When a pool cleaner's pump stops, the catch must not fall back down the inlet. This part shuts the inlet then, and lets the flow open it by about 50° in use.

The inlet is a collar with a flat top at z 183 and a rim 2.2 mm wide. Its mouth is symmetric about x = 0. In (x, y) with radii, half of it runs (0, −36.4), (39.1, −34.3, R15), (34.8, −5.2, R24), (13.8, 16.8, R20), (0, 20.3). Two bosses, 6.2 mm across and level with the rim, stand at x ±47, y −34, with 2.3 mm pilot holes.

Flow comes from below with at most 0.03 bar behind it. The part sees leaves, grit and chlorinated water, and opens at every start. We need 30,000 a year.

A separate hinge pin would collect grit, so flap, hinge and mounting bar are one TPU moulding. The material seals on the rim and springs back by itself.

The flap is 2.2 mm thick and follows the mouth's outline, lapping the rim by about 1.6 mm. Along the front a strip 6 mm long is thinned to 0.9 mm, and there it bends. At 50° (0.87 rad) its surface stretches by 0.9 x 0.87/(2 x 6) = 6.5 %, which is easy for TPU.

Ahead of the strip a 3 mm bar runs out to two 8 mm eyes with 3.4 mm holes. Two 2.9 mm screws hold them on the bosses. The bar is as soft as the flap, so whether it lifts between the screws, 94 mm apart, needs a test.

The underside is flat, which gives the mould a plain parting. The melt enters at the bar and crosses the strip toward the flap.

The model, in OpenSCAD:

```openscad
// Inlet flap. The flow lifts it; when the flow stops, it springs back onto the collar and keeps the catch in.

$fn = 96;

DRAFT = 1;
SMALL_CLEAR = 3.4;
SMALL_BOSS = 6;
COLLAR_Z = 183;
FLAP_T = 2.2;
FLAP_BAR_T = 3;
FLAP_HINGE = [-33.5, -27.5, 0.9];  // front, rear, thickness
FLAP_SCREW = [47, -34];
INTAKE = [[0, -106.5, 0], [37, -104.5, 13], [33, -78, 30]];
DUCT_SHIFT = 72;  // how far the intake's outline has moved rearward at the collar
WALL = 3.4;
ARC_STEPS = 24;
eps = 0.001;

x = FLAP_SCREW[0];
y = FLAP_SCREW[1];
front = FLAP_HINGE[0];
rear = FLAP_HINGE[1];
thin = FLAP_HINGE[2];
edge = DUCT_SHIFT + INTAKE[0][1] - 3.6;

// A symmetric outline from the corners of its +x half.
function both(half) = concat(
    half,
    [for (i = [len(half) - 1 : -1 : 0]) if (half[i][0] != 0) [-half[i][0], half[i][1], half[i][2]]]
);

// Half of the duct's outline, so far outside its bore.
function duct_half(shift, wall) = [
    [0, INTAKE[0][1] - 0.1 - wall + shift, 0],
    [INTAKE[1][0] + wall * 1.15, INTAKE[1][1] - wall + shift, INTAKE[1][2] + wall],
    [INTAKE[2][0] + wall, INTAKE[2][1] + wall * 0.45 + shift, 22 + wall],
    [13 + wall * 0.45, -57 + wall + shift, 18 + wall],
    [0, -53.5 + wall + shift, 0]
];

function heading(p, q) = atan2(q[1] - p[1], q[0] - p[0]);

// The points that round corner q, between p and s, on a counterclockwise convex outline.
function corner_arc(p, q, s) =
    let (
        r = q[2],
        a = heading(p, q),
        turn = (heading(q, s) - a + 360) % 360,
        reach = r * tan(turn / 2),
        cx = q[0] - reach * cos(a) - r * sin(a),
        cy = q[1] - reach * sin(a) + r * cos(a)
    )
    r == 0 ? [[q[0], q[1]]] :
    [for (i = [0 : ARC_STEPS])
        let (t = a - 90 + turn * i / ARC_STEPS)
        [cx + r * cos(t), cy + r * sin(t)]];

// A closed outline through corners [x, y, radius].
module outline(corners) {
    n = len(corners);
    polygon([
        for (k = [0 : n - 1])
            each corner_arc(corners[(k + n - 1) % n], corners[k], corners[(k + 1) % n])
    ]);
}

module oblong(x0, x1, y0, y1) {
    translate([x0, y0]) square([x1 - x0, y1 - y0]);
}

// A convex outline extruded from start to end. It narrows toward end by the draft, or widens if that is negative.
module pad(start, end, draft = DRAFT) {
    hull() {
        translate([0, 0, start])
            linear_extrude(eps) children();
        translate([0, 0, end - eps])
            linear_extrude(eps)
                offset(delta = -(end - start) * tan(draft)) children();
    }
}

// A round boss: d across at start, narrowing toward end by the draft.
module boss(d, start, end, draft = DRAFT) {
    translate([0, 0, start])
        cylinder(h = end - start, r1 = d / 2, r2 = d / 2 - (end - start) * tan(draft));
}

module flap() {
    difference() {
        union() {
            difference() {
                pad(COLLAR_Z, COLLAR_Z + FLAP_T)
                    outline(both(duct_half(DUCT_SHIFT, WALL)));
                pad(COLLAR_Z + thin, COLLAR_Z + FLAP_BAR_T, -20)
                    oblong(-x + 5, x - 5, front, rear);
            }
            pad(COLLAR_Z, COLLAR_Z + FLAP_BAR_T)
                oblong(-x, x, edge, front - 0.8);
            for (side = [-1, 1])
                translate([side * x, y, 0])
                    boss(SMALL_BOSS + 2, COLLAR_Z, COLLAR_Z + FLAP_BAR_T);
        }
        for (side = [-1, 1])
            translate([side * x, y, COLLAR_Z - 1])
                cylinder(h = 5, d = SMALL_CLEAR);
    }
}

flap();
```
